Needed: 10,000 handles a year for a cabasa, each carrying the whole head and turning it.

Measure from the lower disc's outer face, with the head upward.
- The lower disc is 10 mm thick, with a 36 mm round hole on the axis. It must be located along the axis and turned by the handle.
- The upper disc's inner face is at +56 mm and must seat on the handle, pulled down by a screw with 1,500 N.
- That screw runs into a bought insert, 20 mm long and 12 mm over its wood thread, flush at +56 mm. In hardwood it wants a 9.5 mm pilot.
- Sound ports in the lower disc start 27 mm from the axis; don't cover them.
- A foam sleeve, 112 mm long, bore 25 mm and 31 mm outside, is stretched on below.

The hand twists with 2 N·m. A 100 N tap lands at +61 mm while the hand may hold the sleeve's far end. Nothing may reach below −160 mm.

One piece of beech, grain along the axis, serves as both grip core and post. It is turned from both ends, drilled, sanded and painted.

The post is 35.8 mm across, leaving 0.1 mm for glue in the 36 mm hole. Over 10 mm of disc the twist puts only 0.1 MPa in that glue. The post ends at +56 mm, where the upper disc seats. Its pilot is 22 mm deep, 2 mm more than the insert, which has 11.9 mm of wood round it.

A 42 mm shoulder locates the lower disc and stays inside the ports. It tapers to a 32 mm collar at −18 mm, nearly flush with the stretched sleeve.

The core below is 26 mm across, which stretches the sleeve by 1 mm. A tap 191 mm from the sleeve's far end bends it to 11 MPa, against about 100 MPa for beech. The handle ends at −140 mm with an 8 mm radius, just clear of the sleeve.

The model, in CadQuery:

```python
"""Handle. The shoulder lies on z = 0. The post above it runs through the bottom disc and the chamber, and seats the top disc."""

import cadquery as cq

DISC_T = 10
SPAN = 46  # between the discs: the cabasa's nested loops of ball chain, and room for one of them to slip past its neighbours
MORTISE_D = 36
FIT = 0.1  # glue line round the post
HANDLE_L = 140  # from the shoulder
SHOULDER_D = 42
SHOULDER_L = 3
COLLAR_D = 32  # where the grip begins
COLLAR_L = 18
HANDLE_BREAK = 0.5
CORE_D = 26
BUTT_R = 8
PILOT_D = 9.5  # for the insert in hardwood
PILOT_DEPTH = 22
POST_D = MORTISE_D - 2 * FIT
POST_H = DISC_T + SPAN

profile = [
    (0, -HANDLE_L),
    (CORE_D / 2, -HANDLE_L),
    (CORE_D / 2, -COLLAR_L),
    (COLLAR_D / 2, -COLLAR_L),
    (SHOULDER_D / 2, -SHOULDER_L),
    (SHOULDER_D / 2, -HANDLE_BREAK),
    (SHOULDER_D / 2 - HANDLE_BREAK, 0),
    (POST_D / 2, 0),
    (POST_D / 2, POST_H - HANDLE_BREAK),
    (POST_D / 2 - HANDLE_BREAK, POST_H),
    (0, POST_H),
]

handle = (
    cq.Workplane("XZ")
    .polyline(profile)
    .close()
    .revolve(360, (0, 0, 0), (0, 1, 0))
    .faces("<Z")
    .edges()
    .fillet(BUTT_R)
    .faces(">Z")
    .workplane(origin=(0, 0, POST_H))
    .hole(PILOT_D, PILOT_DEPTH)
)

result = handle
```
